A throttle needle screws into an aluminium cylinder block. This small part gives the needle's O-ring a smooth bore and keeps the needle from being unscrewed completely.

Heights are from the cylinder's axis. The block has a 6 H7 hole from 9.9 up to a flat floor at 13.2, in a round recess 14 mm wide. The needle has a 4.4 mm head with an O-ring 3 × 1 in a 3 mm groove, and above its shoulder a 3.6 mm post. Between shut and fully open the O-ring's groove moves between 10.9 and 13.4. The shoulder must stop at 14.0. The part goes in after the needle, over the post, and stays for good.

Air pressure reaches 16 bar from below. Keep the top under 16, so that a key can reach the post. 600 are needed each year.

One turned ring in 303 stainless does both jobs. Its outside is 6.03 mm, a 0.03 mm press in the 6 H7 hole, with retaining compound. At 16 bar the air pushes on the ring's end with about 20 N. A 6.8 mm flange lands on the recess floor and sets the height, so the stop doesn't depend on how hard it is pressed.

The bore is 4.5 mm, 0.1 mm over the needle's head, and squeezes the 1 mm cord to 0.75 mm. It opens to 5 mm at the lower end, so the O-ring isn't cut as the ring slides down over it. At 14.0 the bore closes to 3.8 mm: this lip, 0.8 mm thick, passes the post and stops the shoulder.

Press fit and bore are turned in one chucking, because the O-ring's squeeze must be even all round.

The part in CadQuery (millimetres):

```python
"""Needle retainer. Drawn at the needle's heights."""

import cadquery as cq

EDGE = 0.4
SMALL_EDGE = 0.3
HEAD_W = 28
LEAD_IN = 0.5
NEEDLE_POST_D = 3.6
RECESS_DEPTH = 0.8
RECESS_Z = HEAD_W / 2 - RECESS_DEPTH
RETAINER_D, RETAINER_TOP, RETAINER_MOUTH_D = 6.8, 14.8, NEEDLE_POST_D + 0.2
RETAINER_SEAT_D = 6
RETAINER_PRESS = 0.03
RETAINER_TO = 9.9
NEEDLE_GLAND_D, NEEDLE_STOP = 4.5, 14


def section(*points):
    """Half a section through the z axis, from (diameter, z) points."""
    return cq.Workplane("XZ").polyline([(d / 2, z) for d, z in points]).close()


RETAINER_OUTSIDE = [(RETAINER_SEAT_D - SMALL_EDGE, RETAINER_TO), (RETAINER_SEAT_D + RETAINER_PRESS, RETAINER_TO + EDGE), (RETAINER_SEAT_D + RETAINER_PRESS, RECESS_Z), (RETAINER_D, RECESS_Z)]
RETAINER_INSIDE = [(NEEDLE_GLAND_D + LEAD_IN, RETAINER_TO), (NEEDLE_GLAND_D, RETAINER_TO + LEAD_IN), (NEEDLE_GLAND_D, NEEDLE_STOP), (RETAINER_MOUTH_D, NEEDLE_STOP)]

retainer = (
    section(*RETAINER_OUTSIDE, (RETAINER_D, RETAINER_TOP), (RETAINER_MOUTH_D, RETAINER_TOP), *RETAINER_INSIDE[::-1])
    .revolve(360, (0, 0), (0, 1))
    .faces(">Z")
    .edges(cq.selectors.RadiusNthSelector(-1))
    .chamfer(LEAD_IN)
)

result = retainer
```
